We need the metal carrier of a hot-swap drive tray, 200,000 a year. Datum: front face x = 0, centreline y = 0 (left positive), underside z = 0.

- Drive: up to 70.1 wide, 15 high, 100.45 long, base at z = 1.5. M3 side screws at x = 14.6 and 91.2, z = 4.5; 90-degree heads, 5 across and 1.2 high, must lie below the outer faces.
- Bay: 73.4 between walls.
- Front housing: four 3.4 plastic pegs at y = ±30.7, z = 4.4 and 12.1, headed over from behind; up to 240 N each.
- Each side, a 4 x 0.15 leaf spring at z = 4.7: tail outside from x = 60.5 to 74.5, passing inside at x = 57.6, bowing out between 25 and 48.
- Each side, two 2.8 wide contact fingers at z = 4.3 and 11.7, bowing out ahead of x = 8.
- Under the drive's left side: 12 mm tape over two 0.5 fibres, leaving forwards at y = 25.3 and 27.6.
- Front passes air; holes 6 at most.
- Whole tray: 60 g.

The carrier has to be thin at the sides, light, and open at the front. I use 0.8 mm galvanised steel from a progressive die, bent as a U: a vented web, two rails 72.8 apart outside, and flanges instead of a floor.

Dimples 0.55 deep leave 70.1 for the drive and sink the screw heads 0.1 under the face. Their countersinks are cut afterwards in a jig. The flange bend is relieved under each dimple.

The left flange is 16.6 wide to carry the tape; the right one is 8.4. A tab from each turns up behind the web, and the lower pegs clamp it there, which closes the corner.

The leaf gets a 24 x 4.8 window, a slit, and a seat embossed 0.2 deep, so the flat of its 0.15 tail stays below the sliding face. Two slots per side let the contact fingers through. The web has 36 vents of 3.7, with a notch below for the fibres.

CAD program (CadQuery, mm):

```python
"""Frame."""

import cadquery as cq


def about(middle, size):
    return middle - size / 2, middle + size / 2


height, length, half_w = 16.5, 104, 36.4  # a drive of 15 ends level with rails and bezel
sheet, bend_r = 0.8, 0.65
inner_y, corner, mid_z = half_w - sheet, sheet + bend_r, height / 2
drive_z = 1.5  # the drive hangs on its screws, clear of flanges, fibres and film
screw_xs, screw_z = (14.6, 14.6 + 76.6), drive_z + 3  # SFF-8201: M3 side holes, 76.6 apart and 3 above the drive's base
dimple_d, dimple_h = 4.9, inner_y - 70.1 / 2  # SFF-8201: the drive is 69.85 wide, 70.1 at most
screw_m, screw_head_h, screw_under = 3, 1.2, 0.1  # the head lies under the rail's face, clear of the bay's wall
screw_d, sink_d = 3.3, screw_m + 2 * (screw_head_h + screw_under - dimple_h)  # the dimples are countersunk in a jig instead of in the die
upper_d, upper_z = 3, 13.9
end_r, step_xs, step_h = 5, (2.3, 97.3), 0.3
flange_x, relief_l, relief_y = sheet + corner, 8, 33.3  # the reliefs under the dimples take the whole bend
left_flange_y, right_flange_y = 19.8, 28
toe_x, toe_y, taper_x = 105.5, 33.2, 96
left_flange = [(flange_x, half_w), (flange_x, left_flange_y), (toe_x, left_flange_y), (toe_x, toe_y), (length, toe_y), (length, half_w)]
right_flange = [(flange_x, half_w), (flange_x, right_flange_y), (taper_x, right_flange_y), (length, toe_y), (length, half_w)]
web_y, web_z, notch_y = 33.8, 0.2, (24.4, 28.5)  # the light fibres pass through the notch
tab_y, tab_z, tab_r, tab_hole = (right_flange_y, 33.8), 7.3, 1, 3.7  # each flange turns up behind the web and closes the corner
leaf_z, window_r = 4.7, 0.4
window_x, window_h, slit_x, slit_h = (24.6, 48.6), 4.8, (56.7, 58.5), 4.6
seat_x, seat_w, seat_h = (58.8, 74.8), 4.1, 0.2  # the leaf's seat is embossed instead of coined
locator_xs, locator_d = (64, 69), 1.8  # for the pins of the welding jig
contact_z, contact_dz, contact_slot_x, contact_slot_h = 8, 3.7, 8, 3.4
gauge_x, gauge_d = 9.8, 1.6
small_d, small_pitch, small_dz, small_rows = 1.2, 2.55, 2.9, ((50.1, 3), (60.6, 6))
small_holes = [(x + i * small_pitch, leaf_z + dz, small_d) for x, count in small_rows for i in range(count) for dz in (-small_dz, small_dz)]
small_holes += [(3.6, contact_z, small_d), (6.6, contact_z, gauge_d), (gauge_x, contact_z, gauge_d), (9.4, upper_z, small_d), (11.6, upper_z, small_d),
                (11.6, 10.5, small_d), (10.9, 5, small_d), (9.4, leaf_z - small_dz, small_d)]
vent, vent_r, vent_pitch, vent_columns = 3.7, 0.5, 4.5, 12  # 40% of the front
vent_ys = [(i - (vent_columns - 1) / 2) * vent_pitch for i in range(vent_columns)]
vents = [(about(y, vent), about(mid_z + j * vent_pitch, vent)) for y in vent_ys for j in (1, 0, -1)]
vents[-1] = (vents[-1][0], (corner + sheet, vents[-1][1][1]))  # the vent over the notch is shorter
peg_y = 30.7
peg_dz = 3.85
peg_hole = 3.8
pegs = [(y, mid_z + dz) for y in (-peg_y, peg_y) for dz in (-peg_dz, peg_dz)]


def span(a, b, r):
    """A rounded rectangle from a[0] to a[1] and from b[0] to b[1]."""
    return (
        cq.Sketch()
        .push([(sum(a) / 2, sum(b) / 2)])
        .rect(a[1] - a[0], b[1] - b[0])
        .reset()
        .vertices()
        .fillet(r)
    )


def across(x):
    """The workplane for sketches in y and z."""
    return cq.Workplane("YZ", origin=(x, 0, 0))


def along(y):
    """The workplane for sketches in x and z; they extrude toward -y."""
    return cq.Workplane("XZ", origin=(0, y, 0))


def bent_strip(plane, w, h, depth):
    """Sheet bent at the plane's origin, with legs w along its x and h along its y."""
    return (
        cq.Workplane(plane)
        .moveTo(corner, 0)
        .lineTo(w, 0)
        .lineTo(w, sheet)
        .lineTo(corner, sheet)
        .tangentArcPoint((sheet, corner), relative=False)
        .lineTo(sheet, h)
        .lineTo(0, h)
        .lineTo(0, corner)
        .tangentArcPoint((corner, 0), relative=False)
        .close()
        .extrude(depth)
    )


def half_frame(flange_outline):
    """Half the web, one rail and its flange."""
    top = height + step_h
    side = (
        along(half_w)
        .polyline([(0, corner), (length, corner), (length, top), (step_xs[1] + step_h, top), (step_xs[1], height),
                   (step_xs[0], height), (step_xs[0] - step_h, height - step_h), (0, height - step_h)])
        .close()
        .extrude(half_w)
        .edges(">X and >Z")
        .fillet(end_r)
    )
    half = bent_strip(cq.Plane((0, half_w, 0), (0, -1, 0), (0, 0, 1)), half_w, length, top).intersect(side)
    half = half.union(cq.Workplane(origin=(0, 0, web_z)).box(sheet, web_y, corner - web_z, centered=False))

    # flange, with its bend relieved under the screws
    reliefs = (
        cq.Workplane()
        .pushPoints([(x, (relief_y + half_w) / 2) for x in screw_xs])
        .rect(relief_l, half_w - relief_y)
        .extrude(corner)
    )
    flange = (
        bent_strip(cq.Plane((flange_x, half_w, 0), (0, 0, 1), (1, 0, 0)), mid_z, half_w, toe_x)
        .intersect(cq.Workplane().polyline(flange_outline).close().extrude(corner))
        .cut(reliefs)
    )
    tab = (
        bent_strip(cq.Plane((sheet, tab_y[1], 0), (1, 0, 0), (0, -1, 0)), flange_x, tab_z, tab_y[1] - tab_y[0])
        .faces(">Z")
        .edges("|X")
        .fillet(tab_r)
        .cut(across(sheet).center(peg_y, mid_z - peg_dz).circle(tab_hole / 2).extrude(sheet))
    )
    half = half.union(flange).union(tab)

    # the leaf's seat and the screws' dimples are pressed in from outside
    screws = [(x, screw_z) for x in screw_xs]
    seat = span((seat_x[0] - seat_h, seat_x[1] + seat_h), about(leaf_z, seat_w + 2 * seat_h), window_r + seat_h)

    def seat_at(y):
        return along(y).placeSketch(seat).extrude(seat_h, taper=45)

    def dimples_at(y):
        return along(y).pushPoints(screws).circle(dimple_d / 2 + dimple_h).extrude(dimple_h, taper=45)

    half = half.union(seat_at(inner_y)).union(dimples_at(inner_y))
    half = half.cut(seat_at(half_w)).cut(dimples_at(half_w))

    # windows and holes
    windows = [span(window_x, about(leaf_z, window_h), window_r), span(slit_x, about(leaf_z, slit_h), window_r)]
    windows += [span((-sheet, contact_slot_x), about(contact_z + dz, contact_slot_h), window_r) for dz in (-contact_dz, contact_dz)]
    holes = along(half_w)
    for x, z, d in small_holes + [(x, upper_z, upper_d) for x in screw_xs] + [(x, leaf_z, locator_d) for x in locator_xs]:
        holes = holes.moveTo(x, z).circle(d / 2)
    half = half.cut(along(half_w).placeSketch(*windows).extrude(half_w - web_y))
    half = half.cut(holes.extrude(half_w - web_y))
    sinks = along(half_w - dimple_h).pushPoints(screws).circle(sink_d / 2).extrude((sink_d - screw_d) / 2, taper=45)
    screw_holes = along(half_w - dimple_h).pushPoints(screws).circle(screw_d / 2).extrude(sheet)
    return half.cut(sinks).cut(screw_holes)


web_openings = [span(ys, zs, vent_r) for ys, zs in vents] + [span(notch_y, (-corner, corner), window_r)]

result = (
    half_frame(left_flange)
    .union(half_frame(right_flange).mirror("XZ"))
    .cut(across(0).placeSketch(*web_openings).extrude(sheet))
    .cut(across(0).pushPoints(pegs).circle(peg_hole / 2).extrude(sheet))
)
```
